- Right wall of a robot's cradle, column and neck, welded to its neighbours. 120 a year.
- Datum: robot centre; x right, y toward the column, z from the ground, mm.
- Cradle floor: edge x 133.5, y −216 to 165, underside z 386.
- Bulkhead: y 53, sloping to y 103 between z 912 and 1,028.
- Head plate: edge x 59.5, sloping 31° down toward +y, top at z 1,169 where y = 128.
- Neck brace: y 165 to 166.5, z 938 to 962; its end follows the wall's inside, from x 101.5 at the bottom to x 80 at the top.
- Back panel: on y 166.5; M4 at x 78, z 443, 587, 731, 875.
- Mist unit inside: 260 wide; hand slot y −154 to −12 at z 868; 28 mm drain coupling at (y −43, z 429).
- Outside, three bars at z 899, 835, 771: M4 at y 89 and 31; M6 clamp screws at y −5, −12, −23.
- At y 104: 57 mm speaker, z 656; air vent, z 532.
- Switch, 20 mm: (110, 440). Button, 16 mm: (135, 835).
- 40 N push at z 1,210.

One sheet makes wall, shoulder and neck, so no joint sits where the column narrows. It is 1.52 mm steel, laser-cut, bent, drilled for its clinch nuts, and coated once the cradle is welded.

The wall stands at x = 135. At z = 912 it bends inward by 50 degrees, and a rolled curve of 115 mm radius brings it upright again at x = 61. A 69 mm flange along the back carries four clinch nuts for the panel. The flange ends at z = 895, below the shoulder, because it could not follow that bend.

The free edge sweeps back as it rises, which bares nearly all of the hand slot. Speaker and vent each get 61 holes of 2.5 mm. The drain has a 32 mm opening.

Strength is no issue: 40 N, 182 mm above the foot of the neck, puts about 4 MPa into two walls 63 mm deep. The thickness serves welding and stiffness.

The part in FreeCAD (millimetres):

```python
"""Right cheek."""

import math
import FreeCAD as App
import Part
from FreeCAD import Vector

SHEET = 1.52
STOUT = 3.04
PLATE = 4.76
CLEAR = {3: 3.4, 4: 4.5, 5: 5.5, 6: 6.6, 8: 9}  # clearance holes
CLINCH = {4: (5.4, 7.9, 2), 6: (8.7, 11, 4)}  # self-clinching nuts: shank, body, height
FLOOR_Z = 70
FLOOR_TOP = FLOOR_Z + PLATE
FRAME_POST_L = 230
SLOT_POST_L = 57
DECK_Z = FLOOR_TOP + FRAME_POST_L
DECK_TOP = DECK_Z + PLATE
TOP_DECK_Z = DECK_TOP + SLOT_POST_L
TOP_DECK_TOP = TOP_DECK_Z + PLATE
SPACER_L = 15
TOWER_Z = TOP_DECK_TOP + SPACER_L
TOWER_FLOOR = TOWER_Z + STOUT
TOWER_X, TOWER_TOE, TOWER_BACK, BULKHEAD_Y = 135, -216, 168, 53
SHOULDER_Z, FLARE_ANGLE, FLARE_R, NECK_X, NECK_Y, NECK_Z = 912, 50, 115, 61, 103, 1028
CHEEK_TOP = 909
CHEEK_EDGE = ((TOWER_TOE, 448), (-132, 550), (-69, 665), (-35, 780), (-18, CHEEK_TOP))
FLANGE_IN = 66
FLANGE_TOP = 895
RELIEF = 2.5
GUSSET_Y, GUSSET_DROP = 72, 22
VENT_Y, VENT_Z, VENT_RINGS, VENT_PITCH, VENT_D = 104, (532, 656), 4, 6, 2.5
BAR_END = 103
BAR_TIP = 12
BARS = {"upper": (899, 120), "middle": (835, 127), "lower": (771, 138)}  # height and length
BAR_FIX = (14, 72)
PANEL_SCREWS = [(x, 443 + 144 * k) for k in range(4) for x in (-78, 78)] + [(0, 950)]
SWITCH_AT, SWITCH_HOLE = (110, 440), 20
RELEASE_AT, RELEASE_HOLE = (135, 835), 16.2  # the brake release, under the thumb of a hand that pushes the column
HEAD_Y, HEAD_Z, HEAD_TILT = 128, 1169, 31  # middle of its underside
UNIT_Y = -83
DRAIN_AT = (40, 40)
DRAIN_ACCESS = 32
X = Vector(1, 0, 0)
Y = Vector(0, 1, 0)
Z = Vector(0, 0, 1)


def tan(degrees):
    return math.tan(math.radians(degrees))


def holes(points, d):
    """Cutters along x through the cheek, at points (y, z)."""
    return [Part.makeCylinder(d / 2, TOWER_X + 1, Vector(0, y, z), X) for y, z in points]


def rounded(corners, radii):
    """Closed outline with a radius at each corner; 0 leaves it sharp, as the last one must be."""
    edges = []
    last = corners[-1]
    for k, (corner, r) in enumerate(zip(corners, radii)):
        if r == 0:
            edges.append(Part.LineSegment(last, corner).toShape())
            last = corner
            continue
        back = (corners[k - 1] - corner).normalize()
        ahead = (corners[k + 1] - corner).normalize()
        half = back.getAngle(ahead) / 2
        reach = r / math.tan(half)
        start, end = corner + back * reach, corner + ahead * reach
        middle = corner + (back + ahead).normalize() * (r / math.sin(half) - r)
        edges.append(Part.LineSegment(last, start).toShape())
        edges.append(Part.Arc(start, middle, end).toShape())
        last = end
    return Part.Wire(edges)


def bent_strip(points, radii, t):
    """Section of a bent sheet: one skin runs through points, the metal lies to its left, and radii are the bends' inner ones."""
    path = [Vector(x, y, 0) for x, y in points]
    lefts = [Z.cross(b - a).normalize() for a, b in zip(path, path[1:])]
    mitres = [lefts[0], *((a + b) * (1 / (1 + a.dot(b))) for a, b in zip(lefts, lefts[1:])), lefts[-1]]
    other = [p + m * t for p, m in zip(path, mitres)]
    path_radii, other_radii = [0], [0]
    for k, r in enumerate(radii, 1):
        turns_left = lefts[k - 1].cross(lefts[k]).z > 0
        path_radii.append(r + t if turns_left else r)
        other_radii.append(r if turns_left else r + t)
    path_radii.append(0)
    other_radii.append(0)
    return Part.Face(rounded(path + other[::-1], path_radii + other_radii[::-1]))


PANEL_Y = TOWER_BACK - SHEET
FLARE_Z = SHOULDER_Z + (TOWER_X - NECK_X) / tan(FLARE_ANGLE)  # where the flare's line meets the neck's
BAR_SCREWS = [(BAR_END - s, z) for z, _ in BARS.values() for s in BAR_FIX]
CLAMP_SCREWS = [(BAR_END - length + BAR_TIP, z) for z, length in BARS.values()]


def under_head(y):
    return HEAD_Z + (HEAD_Y - y) * tan(HEAD_TILT)


right = True

bend_y = PANEL_Y - 2 * SHEET

section = bent_strip([(TOWER_X, TOWER_Z), (TOWER_X, SHOULDER_Z), (NECK_X, FLARE_Z), (NECK_X, under_head(0))], [SHEET, FLARE_R], SHEET)
section.rotate(Vector(0, 0, 0), X, 90)
section.translate(Y * (TOWER_TOE - 1))
side = section.extrude(Y * (2 * (1 - TOWER_TOE)))

edge = Part.BSplineCurve()
edge.interpolate([Vector(0, y, z) for y, z in CHEEK_EDGE])
outline = [CHEEK_EDGE[-1], (BULKHEAD_Y, CHEEK_TOP), (BULKHEAD_Y, SHOULDER_Z), (NECK_Y, NECK_Z), (NECK_Y, under_head(NECK_Y) - GUSSET_DROP),
           (GUSSET_Y, under_head(GUSSET_Y) - 2 * STOUT), (GUSSET_Y, under_head(GUSSET_Y)), (PANEL_Y, under_head(PANEL_Y)), (PANEL_Y, FLANGE_TOP + RELIEF),
           (bend_y - RELIEF, FLANGE_TOP + RELIEF), (bend_y - RELIEF, FLANGE_TOP), (bend_y, FLANGE_TOP), (bend_y, TOWER_Z), (TOWER_TOE, TOWER_Z), CHEEK_EDGE[0]]
lines = Part.makePolygon([Vector(0, y, z) for y, z in outline])
profile = Part.Face(Part.Wire([edge.toShape(), *lines.Edges]))
side = side.common(profile.extrude(X * (TOWER_X + 1)))

vents = []
for z in VENT_Z:
    for k in range(VENT_RINGS + 1):
        count = max(6 * k, 1)
        for i in range(count):
            angle = 2 * math.pi * i / count
            vents.append((VENT_Y + k * VENT_PITCH * math.cos(angle), z + k * VENT_PITCH * math.sin(angle)))
cutters = holes(vents, VENT_D)
cutters += holes(BAR_SCREWS, CLEAR[4])
cutters += holes(CLAMP_SCREWS, CLEAR[6] + 0.4)
if right:
    cutters += holes([SWITCH_AT], SWITCH_HOLE)
    cutters += holes([RELEASE_AT], RELEASE_HOLE)
    cutters += holes([(UNIT_Y + DRAIN_AT[0], TOWER_FLOOR + DRAIN_AT[1])], DRAIN_ACCESS)
side = side.cut(cutters)

flange = bent_strip([(TOWER_X, bend_y - 1), (TOWER_X, PANEL_Y), (FLANGE_IN, PANEL_Y)], [SHEET], SHEET)
flange.translate(Z * TOWER_Z)
side = side.fuse(flange.extrude(Z * (FLANGE_TOP - TOWER_Z))).removeSplitter()
side = side.cut([Part.makeCylinder(CLINCH[4][0] / 2, SHEET, Vector(x, PANEL_Y - SHEET, z), Y) for x, z in PANEL_SCREWS if x > 0])

result = side
Part.show(result)
```
